- Job: keeps spray and wash water out of a drone's electronics bay, between its removable canopy and the shell below.
- Outline of both rims, in mm from the bay's centre, right half from nose to tail: (44, -358), (166, -196), (205, -52), (205, 48), (143, 155), (42, 213). The left half mirrors it; corners have an 11 mm radius.
- Both rims are flat and 2.5 mm wide, measured inward from that outline.
- Six aluminium arm sockets, each 63.5 mm wide, cross the shell's rim in notches. Their tops are flush with the rim, and sealant fills the gaps beside them to the same level.
- Hard stops hold the closed gap at 1.3 mm.
- A plate stands 10 mm inside the outline.
- The canopy comes off for service and the seal must stay on it.
- Environment: water, dust, crop chemicals, sun-heated plastic.
- Quantity: 1,000 a year.

The gap is fixed at 1.3 mm by hard stops, so thickness decides the squeeze. I take 2 mm closed-cell foam: it closes by 0.7 mm, or 35 percent. That takes up unevenness in two long plastic rims, and where the arm sockets interrupt the lower one, at little force. The sealant beside the sockets must be struck off flush: over a hollow 0.7 mm deep the foam no longer touches.

The ring follows the rim's outline and is 4 mm wide. The rim itself is 2.5 mm, so 1.5 mm is left over on the inside for a strip that strays outward. Where it strays inward, contact shrinks by as much: 1 mm out of place leaves 1.5 mm. It is therefore laid flush with the canopy's outer edge. It stays well clear of the plate 10 mm in.

It is cut in one piece on a steel-rule die. A strip laid round the rim would leave a butt joint, which is where water gets in. Self-adhesive backing keeps it on the canopy when that is lifted off.

CAD program (build123d, mm):

```python
"""Canopy gasket."""

from build123d import *

RIM = [(44, -358), (166, -196), (205, -52), (205, 48), (143, 155), (42, 213)]  # right half, nose to tail
RIM_CORNER = 11
GASKET_T = 2
GASKET_W = 4
CUT = Mode.SUBTRACT


def both_sides(half):
    """A symmetric outline from its right half."""
    return [*half, *((-x, y) for x, y in reversed(half) if x)]


def anticlockwise(points):
    area = sum(a[0] * b[1] - a[1] * b[0] for a, b in zip(points, [*points[1:], points[0]]))
    return list(points if area > 0 else points[::-1])


def inset(points, by):
    """The outline with every side moved inward."""
    points = [Vector(*p) for p in anticlockwise(points)]
    normals = [Vector(0, 0, 1).cross((b - a).normalized()) for a, b in zip(points, [*points[1:], points[0]])]
    moved = [p + (m + n) * (by / (1 + m.dot(n))) for p, m, n in zip(points, [normals[-1], *normals], normals)]
    return [(p.X, p.Y) for p in moved]


def shape(points, plane=Plane.XY, corner=0):
    """A sketch through the points, with rounded corners."""
    with BuildSketch(plane) as sketch:
        Polygon(*anticlockwise(points), align=None)
        if corner:
            fillet(sketch.vertices(), corner)
    return sketch.sketch


def level(z):
    return Plane.XY.offset(z)


def rim_sketch(by, z):
    return shape(inset(both_sides(RIM), by), level(z), RIM_CORNER - by)


with BuildPart() as gasket:
    extrude(rim_sketch(0, 0), GASKET_T)
    extrude(rim_sketch(GASKET_W, 0), GASKET_T, mode=CUT)

result = gasket.part
```
